At the tip of a rover's loader arm, this part holds the scoop's hinge above the arm. Two a year, one for each side. Datum: the rear screw; u forward, v up, mm.
- Arm: a flat seat, 20 high and centred on v 0, from u −6 to 29. M4 × 10 screws at u 0 and 20 come through 4.3 of metal.
- Hinge: an M6 bolt at u 24, v 31 clamps a sleeve, 10 across, against the inner face.
- The scoop and its bush turn as little as 0.4 inside the inner face; nothing may stand out there.
- A tilt cylinder works in the same plane. With the scoop rolled back, its rod eye, 10 across, is centred at u 1, v 41.
- At worst a stone pushes the scoop's inner corner with 69 N, 84 inboard of the part's middle.

Everything lies in one plane, so a flat plate is enough, laser cut from 6061 and anodised black. Its holes are drilled and tapped in a jig, because the hinge's place follows from them.

Thickness is 6 mm. The M4 screws then have 5.7 mm of thread and stop 0.3 mm short of the inner face, clear of the scoop.

The foot covers the arm's full 20 mm height. From there the rear edge slopes forward to the hinge; a plate carried up square would meet the cylinder's rod eye. Round the 6.2 mm bolt hole the plate ends in an 8 mm radius, wider than the sleeve it supports.

The push twists the neck with 69 × 84 = 5,800 N mm. Where it is about 21 mm wide, that gives a shear stress near 28 MPa. The thickness is set by thread and stiffness, not strength.

The part in CadQuery (millimetres):

```python
"""Carrier. The origin is the arm's pivot, 155 behind the rear screw: x is u + 155, y is v."""

import cadquery as cq

ARM_H = 20
ARM_L = 184
REBATE_FROM = 149
CARRIER_SCREWS = (155, 175)
SCOOP_PIN, CARRIER_T, CARRIER_R = (179, 31), 6, 8
SLEEVE_BORE = 6.2

(u, v), h, rear = SCOOP_PIN, ARM_H / 2, REBATE_FROM + 0.3

carrier = (
    cq.Workplane("XY")
    .polyline([(rear, -h), (ARM_L, -h), (u + CARRIER_R, v), (u - CARRIER_R, v), (rear, h)])
    .close()
    .extrude(CARRIER_T)
    .union(cq.Workplane("XY").center(u, v).circle(CARRIER_R).extrude(CARRIER_T))
    .pushPoints([SCOOP_PIN])
    .circle(SLEEVE_BORE / 2)
    .cutThruAll()
    .pushPoints([(x, 0) for x in CARRIER_SCREWS])
    .circle(4 / 2)
    .cutThruAll()
)

result = carrier
```
